This bar joins the outer ankle joint of a leg brace to the shank bar above, and sets the shank's length. Heights are from the ankle axis.

Requirements:
- The ankle body offers a channel 16.04 mm wide (within 0.02) and 3 mm deep, with M4 threads at 29 and 44 mm. The bar must go in by hand, without visible play.
- A round cap of 39 mm diameter, centred on the ankle axis, lies in the bar's plane.
- The shank bar lies flat on this bar's outer face. It has three 4.2 mm holes, at 150, 166 and 182 mm in the middle setting, for two M4 thumb screws and one M4 screw.
- The length must change by 8 mm either way, with all three screws still holding.
- Moment: 15 N m in the bar's plane, half of the wearer's 30.
- Sweat; 100 a year.

All interfaces lie in one plane, so this is a flat bar cut from 5 mm 6061-T6 plate, 16 mm wide with round ends. At either ankle hole, 15,000 N mm over about 203 mm3 gives 74 MPa, well under yield.

Seven M4 threads at 8 mm pitch, from 142 to 190 mm, serve the three 16 mm spaced holes at each of three lengths. The threads are in this bar, so there are no loose nuts on the leg's side.

The ankle end fits the channel, whose walls take the moment. A cut edge isn't accurate enough for that, so the edges there are milled to 16 mm within 0.02, which leaves 0 to 0.08 mm of play. Two countersunk holes take the screws that hold the bar in. The lower end stops at 21 mm, 1.5 mm clear of the cap.

The part in CadQuery (millimetres):

```python
"""Outer lower upright. y is the height above the ankle axis; z points outward from the middle of the bar's thickness."""

import cadquery as cq

SHANK_W = 16
SHANK_T = 5
LOWER_TOP = 190
LOWER_END = 29
KNOB_PITCH = 16
LENGTH_STEP = KNOB_PITCH // 2    # the shank can be set so much longer or shorter
ANKLE_SCREWS = (29, 44)
SINK = {3: 6.72, 4: 8.96}        # ISO 10642 heads

result = (
    cq.Workplane("XY", origin=(0, (LOWER_END + LOWER_TOP) / 2, 0))
    .slot2D(LOWER_TOP - LOWER_END + SHANK_W, SHANK_W, 90)
    .extrude(SHANK_T / 2, both=True)
    .faces(">Z")
    .workplane(origin=(0, 0, 0))
    .pushPoints([(0, y) for y in ANKLE_SCREWS])
    .cskHole(4.5, SINK[4], 90)
    .faces(">Z")
    .workplane(origin=(0, 0, 0))
    .pushPoints([(0, LOWER_TOP - k * LENGTH_STEP) for k in range(7)])  # both knobs and the screw between them hold at each of three lengths
    .hole(4)
)
```
